The drone's motors stand on hollow arms. You design the left half of the skin; its mirror image meets it on the upright plane through the axis. Straps 30 mm wide and 0.5 mm thick, bonded inside along crest and keel, join the two. We need 72 a year.

The axis rises 14.5°; zero is the upright plane at the root. There the skin slips over a 30 mm long spigot with radii of about 109 mm at the side, 140 at 22.5° up or down and 124 at 45°. Above, it has 135 at 60° and 126 at the crest; below, 115 at 67° and 124 at the keel. Bolt heads sit in the hollows between.

At 1,635 mm the skin ends over the motor casting's 30 mm lip, 122.6 mm across at its shoulder and widening to 124.4 toward the root.

A landing puts 1.06 kN across the axis at 1,955 mm. Water must drain at the root.

Between a lobed root and a round tip I run a straight cone, with the lobes fading out over the first 270 mm. It is pressed from 1 mm 5052-H32, which forms well and stands rain under paint.

The split suits the press: 22.5° up, the root reaches 141 · cos 22.5° = 130 mm out, against 110 at the side. An upper half would lock on its tool, while this half draws off sideways.

With both halves joined, 1.06 kN · 1.955 m = 2.07 kN m acts on about 38,400 mm³ at the root, counting only the round cone; the lobes add to it. That is 54 MPa, against a yield of 193.

The skin lies 0.2 mm off spigot and lip, for epoxy. Seven rivet holes at the root and four at the tip, about 18 mm from the ends, guard the bonds against peel. A 4 mm hole beside the keel drains the arm.

The model, in CadQuery:

```python
"""Left arm shell, where it stands on the drone: x runs level from the drone's middle, z up from the ground. The brief's zero is the plane x = 257, where the arm's axis lies at z = 930."""

import math
import cadquery as cq

MOTOR_R = 2150
RISE = 14.5  # of the arms
LEAN = 20  # of each rotor, about its arm and away from its foot
HUB_R = 245  # to the faces that the arms are bolted on
HUB_Z = 930
WEEP_D = 4
FLANGE_T, ROOT_FILLET = 8, 4  # the skin begins past the fillet at the foot of the flange's spigot
ROOT_X = HUB_R + FLANGE_T + ROOT_FILLET
ROOT_D, TIP_D = 222, 106  # of the cone, at the flange and at the motor
FLARE = 270
LOBES = (110, 116, 131, 141, 138, 129, 125, 129, 136, 135, 131, 128, 127)  # radii of the root, from its side up to its crest
BELLY_LOBES = (*LOBES[:7], 122, 118, 116, 117, 122, 125)  # and down to its keel, past the scoop for a belly bolt
SKIN = 1
SKIN_GAP = 0.6  # between the two halves, and to the seat's shoulder; the epoxy fills it flush
SPIGOT_WALL = 4  # at the rivets; it thins toward its end
RIVET_HOLE = 4.9
RIVET_EDGE = 18
ROOT_RIVET_ANGLES = (-79, -60, -34, -11, 11, 53, 79)  # up from each side, on the flats between lobes and scoops
TIP_JOINT_X = 1840  # the skin ends where the arm is still round, and the cast motor seat carries the cone on
TIP_RUN = 160  # the cone runs on so far before joint or seat cuts it


def polar(radius, angle):
    return radius * math.cos(math.radians(angle)), radius * math.sin(math.radians(angle))


ARM_WAY = cq.Vector(math.cos(math.radians(RISE)), 0, math.sin(math.radians(RISE)))


def arm_axis(x):
    return cq.Vector(ROOT_X, 0, HUB_Z) + ARM_WAY * ((x - ROOT_X) / ARM_WAY.x)


def arm_radius(x):
    return (ROOT_D + (TIP_D - ROOT_D) * (x - ROOT_X) / (MOTOR_R - ROOT_X)) / 2


def across_arm(x):
    return cq.Plane(origin=arm_axis(x), xDir=(0, 1, 0), normal=ARM_WAY)


TAPER = (ROOT_D - TIP_D) / 2 / (MOTOR_R - ROOT_X) * ARM_WAY.x  # radius lost for each mm along the axis


def skin_point(x, angle, lobe):
    rise = math.sin(math.radians(angle)) * ARM_WAY.z
    cone = arm_radius(x) / (math.sqrt(1 - rise**2) + TAPER * rise)
    flare = max(0, 1 - (x - ROOT_X) / FLARE) ** 2
    reach = cone + flare * (lobe - cone * arm_radius(ROOT_X) / arm_radius(x))
    return arm_axis(x) + cq.Vector(0, *polar(reach, angle))


def skin_curve(x, inset=0):
    """The arm's left half across x, from belly to crest, so far under its outside."""
    steps = len(LOBES) - 1
    spokes = [(90 * k / steps, LOBES[k] if k > 0 else BELLY_LOBES[-k]) for k in range(-steps, steps + 1)]

    def through(points):
        ways = [
            cq.Vector(0, (points[1] - points[0]).Length, 0),
            cq.Vector(0, -(points[-1] - points[-2]).Length, 0),
        ]
        return cq.Edge.makeSpline(points, tangents=ways, parameters=list(range(len(points))), scale=False)

    points = [skin_point(x, *spoke) for spoke in spokes]
    outside, sunk = through(points), []
    for k, (point, spoke) in enumerate(zip(points, spokes)):
        normal = outside.tangentAt(k, mode="parameter").cross(skin_point(x + 1, *spoke) - point).normalized()
        across = cq.Vector(0, normal.y, normal.z)
        sunk.append(point - across * (inset / across.Length**2))
    return through(sunk)


def skin_section(x):
    outside, inside = skin_curve(x), skin_curve(x, SKIN)
    return cq.Wire.assembleEdges([
        outside,
        cq.Edge.makeLine(outside.endPoint(), inside.endPoint()),
        inside,
        cq.Edge.makeLine(inside.startPoint(), outside.startPoint()),
    ])


def along_arm(section):
    """Lofts section(x) through the flare, and on along the cone."""
    rows = [section(ROOT_X + FLARE * k / 4) for k in range(5)]
    cone = cq.Solid.makeLoft([rows[-1], section(TIP_JOINT_X + TIP_RUN)], ruled=True)
    return cq.Workplane(obj=cq.Solid.makeLoft(rows)).union(cq.Workplane(obj=cone))


def on_skin(x, angle):
    """A place on the arm's outside, so many degrees up from its side, with z pointing out."""
    spoke = (len(LOBES) - 1) * (1 + angle / 90)
    curve, ahead = skin_curve(x), skin_curve(x + 1)
    here = curve.positionAt(spoke, mode="parameter")
    out = curve.tangentAt(spoke, mode="parameter").cross(ahead.positionAt(spoke, mode="parameter") - here)
    return cq.Plane(origin=here, normal=out)


def on_tip_lap(angle):
    """A place on the cone over the seat's lip, with z pointing out."""
    shoulder = across_arm(TIP_JOINT_X)
    radius = arm_radius(TIP_JOINT_X) + TAPER * RIVET_EDGE
    here = shoulder.toWorldCoords((*polar(radius, angle), -RIVET_EDGE))
    out = shoulder.toWorldCoords((*polar(1, angle), TAPER)) - shoulder.origin
    return cq.Plane(origin=here, normal=out)


SEAT_ROLL = math.degrees(math.atan(math.tan(math.radians(LEAN)) / ARM_WAY.x))
TIP_RIVETS = [on_tip_lap(k * SEAT_ROLL) for k in (-3, -1, 1, 3)]
ROOT_RIVETS = [on_skin(ROOT_X + RIVET_EDGE, angle) for angle in ROOT_RIVET_ANGLES]
ARM_WEEP = on_skin(ROOT_X + 2 * WEEP_D, -86)  # at the low end of the belly, beside the seam, through skin and spigot
LAP_HOLE_DEPTH = 2 * SPIGOT_WALL


def lap_hole(place, diameter):
    top = place.toWorldCoords((0, 0, LAP_HOLE_DEPTH))
    return cq.Solid.makeCylinder(diameter / 2, 2 * LAP_HOLE_DEPTH, top, place.zDir * -1)


def make_arm_shell():
    """One side of an arm, from the root flange's spigot to the motor seat's lip."""
    seam = (
        cq.Workplane("XZ", origin=(0, SKIN_GAP / 2, 0))
        .moveTo(1100, 1100)
        .rect(2200, 1000)
        .extrude(10)
    )
    past_joint = (
        cq.Workplane(across_arm(TIP_JOINT_X))
        .workplane(offset=-SKIN_GAP)
        .rect(400, 400)
        .extrude(2 * TIP_RUN)
    )
    rivet_holes = cq.Compound.makeCompound([lap_hole(place, RIVET_HOLE) for place in ROOT_RIVETS + TIP_RIVETS])
    return (
        along_arm(skin_section)
        .cut(seam)
        .cut(past_joint)
        .cut(rivet_holes)
        .cut(lap_hole(ARM_WEEP, WEEP_D))
    )


result = make_arm_shell()
```
